We need the first reduction gear behind a small motor in a toy's foot, 400,000 a year. It turns loose on a fixed 2 mm steel pin, greased, at about 2,100 rpm.

Measure along the pin from the foot's middle plane:
- Motor pinion: 10 teeth, module 0.5, 20°, profile shift +0.35, centre 11.05 mm away, teeth from 10 to 12.9 mm. From 12.9 mm on it is a plain hub, 4.2 mm thick. Ratio here 3.4:1.
- Next wheel: 40 teeth, same module, shift −0.35, centre 12.55 mm away, teeth from 13.1 to 15.1 mm. Ratio there 4:1.
- Thrust faces: a 4.4 mm boss round the pin, ending at 10.95 mm, and the case wall at 15.5 mm.
- The case leaves a radius of 9.2 mm round the pin, and its floor lies at 9.3 mm.

The stalled motor gives 2.7 mN m. The gear must run true and quietly without running in.

The two ratios fix the teeth: 34 for the motor's pinion and 10 for the next wheel. Both are moulded as one acetal piece, so no joint has to carry the torque, and acetal runs well on a steel pin.

The 34-tooth wheel lies from 10.4 to 12.4 mm, short of the pinion's hub. The small gear runs on to 15.35 mm. With only 10 teeth it would be badly undercut, so it has a shift of +0.35; the wheel has −0.35, to suit its mate.

At stall the small gear passes on 2.7 × 3.4 = 9.2 mN m, or 3.7 N at its 2.5 mm pitch radius. Over 2 mm of face, with a form factor of about 0.3, the root sees some 12 MPa.

The wheel's face is dished by 0.7 mm. The boss reaches into the dish and bears on its floor, and three gates sit there clear of everything that runs. The bore is 2.15 mm, and each end has 0.15 mm of play.

The part in CadQuery (millimetres):

```python
"""First gear. Z runs along the pin, from the wheel's dished face, which lies 10.4 mm from the foot's middle plane."""

import math
import cadquery as cq

LEAD_IN = 0.3
MODULE, SHIFT, BACKLASH = 0.5, 0.35, 0.08
STAGES = [(10, 34), (10, 40), (10, 38)]  # pinion, wheel
PLANES = [(10.4, 12.4), (13.1, 15.1), (10, 12.5)]  # where each stage's wheel lies, along the pin from the foot's middle plane
DISH = 0.7
END_PLAY = 0.15
COVER_X = (13.4, 14.6, 15.5, 16.7)
BORE = 2.15


def slope(degrees):
    return math.tan(math.radians(degrees))


def bore(mouth, floor, d):
    """A bore with a lead-in at its mouth."""
    r = d / 2
    return turned([(0, mouth - 0.1), (r + LEAD_IN + 0.1, mouth - 0.1), (r, mouth + LEAD_IN), (r, floor), (0, floor)])


def turned(profile):
    """A body of revolution from points (radius, along the axis)."""
    return cq.Workplane("XZ").polyline(profile).close().revolve(360, (0, 0, 0), (0, 1, 0))


def tip_radius(teeth, shift):
    return MODULE * (teeth / 2 + 1 + shift)


GEAR_FACES = [(PLANES[0][0] + DISH, COVER_X[2] - END_PLAY), (PLANES[2][0] - 0.3, PLANES[1][1] - DISH)]  # the running faces of the first and second gear


def teeth(count, shift):
    """Involute teeth, 20 degrees, the first on +x."""
    pitch, tip = MODULE * count / 2, tip_radius(count, shift)
    base, root = pitch * math.cos(math.radians(20)), tip - 2.25 * MODULE

    def roll(r):
        a = math.acos(min(base / r, 1))
        return math.tan(a) - a

    def half(r):
        return (MODULE * (math.pi / 2 + 2 * shift * slope(20)) - BACKLASH / 2) / (2 * pitch) + roll(pitch) - roll(r)

    def at(r, turn):
        return (r * math.cos(turn), r * math.sin(turn))

    flank = [(r, half(r)) for r in (base + (tip - base) * share for share in (0, 0.15, 0.4, 0.7, 1))]
    foot = flank[0][1]
    step = 2 * math.pi / count
    outline = cq.Workplane("XY").moveTo(*at(base, -foot))
    for k in range(count):
        middle = k * step
        rising = [at(r, middle - turn) for r, turn in flank]
        falling = [at(r, middle + turn) for r, turn in flank[::-1]]
        outline = (
            outline.spline(rising[1:], includeCurrent=True)
            .lineTo(*falling[0])
            .spline(falling[1:], includeCurrent=True)
            .lineTo(*at(root, middle + foot))
            .lineTo(*at(root, middle + step - foot))
            .lineTo(*at(base, middle + step - foot))
        )
    return outline.close()


def dish(stage):
    """The hollow in a wheel's face."""
    rim = tip_radius(STAGES[stage][1], -SHIFT) - 2.5
    return turned([(0, -0.1), (rim, -0.1), (rim - 0.3, DISH), (0, DISH)])


stage = 0

(start, stop), (low, high) = PLANES[stage], GEAR_FACES[stage]
wheel = teeth(STAGES[stage][1], -SHIFT).extrude(stop - start)
pinion = teeth(STAGES[stage + 1][0], SHIFT).extrude(DISH + high - low)

result = (
    wheel.union(pinion)
    .cut(dish(stage))
    .cut(bore(DISH, DISH + 9.3, BORE))
    .faces(">Z")
    .edges("%CIRCLE")
    .chamfer(0.15)
)
```
